The electrical housing of a heat press is a folded 1.2 mm steel skin, slotted 96 mm wide for the column. This wall closes the right-hand box along the slot, 48 mm from the press's middle. Distances run back from the table's centre, heights up from the bench. The skin's outside runs from a floor at 51.6 mm, up a front at 260 mm to a height of 146 mm, then slopes to 324 mm back at its 314 mm high top. At the rear, 415 mm back, it has 16 mm flanges and a flat cover. An M8 barrel switch with a 5 mm head must face a magnet on the moving arm, which comes to rest 282 mm back and 160 mm up, 38.8 mm from the middle. The pressure setting shifts that height by up to 6 mm either way, while the housing stays put. Cables cross to the other box behind the column, whose rear face is at 381 mm. The yearly number is 2,000.

The wall follows the inside of the skin, so it drops in and locates itself for welding. Between the two rear flanges it reaches back a further 1.2 mm to meet the cover, which closes the gap that the flanges' thickness would leave. It is DC01 sheet, 1.2 mm like the skin, so both heat alike under the TIG torch. It is laser cut flat, with no bends, and powder coated with the housing.

An 8.5 mm hole opposite the magnet's resting place takes the switch barrel. With its 5 mm head on the slot side, the switch stands 4.2 mm from the magnet, close enough to sense it and clear of the arm. At either end of the pressure setting the magnet also sits 6 mm above or below the switch's axis, which puts the centres of their facing ends 7.3 mm apart, so the switch chosen must still close there.

The cables pass through a 12 mm hole for a rubber grommet, 397 mm back and 190 mm up. That is about midway between the column's rear face and the back cover, so the wires touch neither.

The part in OpenSCAD (millimetres):

```openscad
// Right inner wall.

$fn = 96;

M6_WASHER = 1.6;
BASE_H = 50;
HINGE = [322, 136];
MAGNET_AT = [-40, 24];
BOX_FRONT = 260;
BOX_BROW = 324;
BOX_REAR = 415;
BOX_FLOOR = BASE_H + M6_WASHER;
BOX_KNEE = 146;
BOX_TOP = 314;
SHEET = 1.2;
BROW_R = 5;
FLANGE = 16;
BOX_SIDE = [[BOX_REAR, BOX_FLOOR + FLANGE], [BOX_REAR, BOX_FLOOR], [BOX_FRONT, BOX_FLOOR], [BOX_FRONT, BOX_KNEE],
            [BOX_BROW, BOX_TOP], [BOX_REAR, BOX_TOP], [BOX_REAR, BOX_TOP - FLANGE]];
BOX_RADII = [SHEET, SHEET, BROW_R, BROW_R, SHEET];
GROMMET_AT = [397, 190];
GROMMET_HOLE = 12;
REED_HOLE = 8.5;

function unit(v) = v / norm(v);

// The point at distance d inside both sides that meet at corner i of BOX_SIDE.
function inset_corner(i, d) =
    let (u = unit(BOX_SIDE[i - 1] - BOX_SIDE[i]),
         v = unit(BOX_SIDE[i + 1] - BOX_SIDE[i]))
    BOX_SIDE[i] + (u + v) * d / abs(cross(u, v));

// A wall that fits inside the housing's skin, one sheet in from its outer side.
// holes is a list of [place, diameter].
module housing_wall(holes) {
    linear_extrude(SHEET)
        difference() {
            union() {
                hull()
                    for (i = [0 : len(BOX_RADII) - 1])
                        translate(inset_corner(i + 1, SHEET + BOX_RADII[i]))
                            circle(r = BOX_RADII[i]);

                // the opening between the flanges
                translate([BOX_REAR - SHEET, (BOX_FLOOR + BOX_TOP) / 2])
                    square([2 * SHEET, BOX_TOP - BOX_FLOOR - 2 * FLANGE], center = true);
            }

            for (hole = holes)
                translate(hole[0])
                    circle(d = hole[1]);
        }
}

housing_wall([[GROMMET_AT, GROMMET_HOLE], [HINGE + MAGNET_AT, REED_HOLE]]);
```
